This ring joins a vacuum pump's housing to its motor base and gathers the exhaust. Datum: its face on the housing; positive toward the motor; sizes in mm.

- Housing: register bore 118 across, 6.5 deep, sealed by a 114 × 2 O-ring; four M5 screws on 127, at 45° and every 90°, reaching 8.8 in.
- Outer drag stator: flange 110.94 across, with a 107 × 2 O-ring round it, reaching 4.5; tube 84 across beyond it.
- Inner drag stator: foot 88.94 across, standing at 29 with 280 N. Exhaust leaves round its edge.
- Motor base: meets the body at 34; spigot 61.94 across, with its own O-ring; four M5 screws on 98, at 30° and every 90°, reaching 10.4 in.
- Foreline stub: M18 × 1, 12 long, at 0°, axis at 17; shoulder 26 across over a 19 × 2 O-ring.
- Foreline vacuum inside, room air outside.
- At most 1 kg. Yearly need: 1,500.

The 1 kg limit settles the material. The body holds about 280 cm³ of metal: 0.76 kg in 6061, but 2.2 kg in stainless steel. It is turned from hollow bar, with spigot and bores in one chucking so that housing and motor base share an axis.

The bore steps from 111 to 89 mm at 7 mm depth. Round the 84 mm stator tube this leaves a ring channel 2.5 mm wide, which leads exhaust from all sides to the one port. A floor 5 mm thick carries the 280 N.

The port needs a flat seat, so the 138 mm rim is milled flat 65.5 mm from the axis. A counterbore 1.5 mm deep squeezes the stub's 2 mm O-ring by 25%, and the shoulder then stops on metal. The spigot's groove gives its ring the same squeeze.

Screw holes are 13 mm deep and blind, so none leaks into the vacuum. Paint covers the outside only; seats and threads are masked.

CAD program (CadQuery, mm):

```python
"""Middle body."""

import cadquery as cq

EDGE = 0.5  # usual chamfer
SLIP = 0.06
GLAND = 1.5
GLAND_W = 2.7
SEAL_LEAD = 0.8
M5 = 5
STACK_D = 111
BODY_D = 138
REGISTER_D, REGISTER_L = 118, 6
BODY_L, BODY_CHAMFER, FLAT_X, FORELINE_Z = 34, 1.5, 65.5, 17
LEDGE, PLENUM_D, PLENUM_L, BOSS_D = 7, 89, 29, 62
BODY_TAP = 13
GLAND_Z = -4.4
STUB_THREAD, STUB_SCREW_L, FINE, RELIEF = 18, 12, 1, 2  # M18 x 1
PORT_SEAL_D = 23.5  # seat of the O-ring under the stub's shoulder
DRAG_D = 84

REGISTER_R = (REGISTER_D - SLIP) / 2

BODY_OUT = [
    (REGISTER_R - EDGE, -REGISTER_L),
    (REGISTER_R, -REGISTER_L + EDGE),
    (REGISTER_R, 0),
    (BODY_D / 2 - EDGE, 0),
    (BODY_D / 2, EDGE),
    (BODY_D / 2, BODY_L - BODY_CHAMFER),
    (BODY_D / 2 - BODY_CHAMFER, BODY_L),
]
BODY_IN = [
    (STACK_D / 2 + SEAL_LEAD, -REGISTER_L),
    (STACK_D / 2, -REGISTER_L + SEAL_LEAD),
    (STACK_D / 2, LEDGE),
    (PLENUM_D / 2, LEDGE),
    (PLENUM_D / 2, PLENUM_L),
    (BOSS_D / 2, PLENUM_L),
    (BOSS_D / 2, BODY_L - SEAL_LEAD),
    (BOSS_D / 2 + SEAL_LEAD, BODY_L),
]

FORELINE_FACE = cq.Workplane("YZ", origin=(FLAT_X, 0, FORELINE_Z))

body_gland = (
    cq.Workplane("XY", origin=(0, 0, GLAND_Z))
    .circle(REGISTER_D / 2)
    .circle(REGISTER_D / 2 - GLAND)
    .extrude(GLAND_W)
)
beyond_flat = FORELINE_FACE.rect(2 * BODY_D, 2 * BODY_D).extrude(BODY_D)
collar_holes = (
    cq.Workplane("XY")
    .polarArray(63.5, 45, 360, 4)
    .circle(M5 / 2)
    .extrude(BODY_TAP)
)

body = (
    cq.Workplane("XZ")
    .polyline(BODY_OUT + BODY_IN[::-1])
    .close()
    .revolve(360, (0, 0), (0, 1))
    .cut(body_gland)
    .cut(beyond_flat)
)

# foreline port
body = (
    body.copyWorkplane(FORELINE_FACE)
    .cboreHole(STUB_THREAD, PORT_SEAL_D, GLAND, STUB_SCREW_L + RELIEF)
    .copyWorkplane(FORELINE_FACE)
    .hole(STUB_THREAD - FINE, FLAT_X - DRAG_D / 2)
)

# tapped holes for the housing's screws and the motor base's
body = (
    body.cut(collar_holes)
    .copyWorkplane(cq.Workplane("XY", origin=(0, 0, BODY_L)))
    .polarArray(49, 30, 360, 4)
    .hole(M5, BODY_TAP)
)

result = body
```
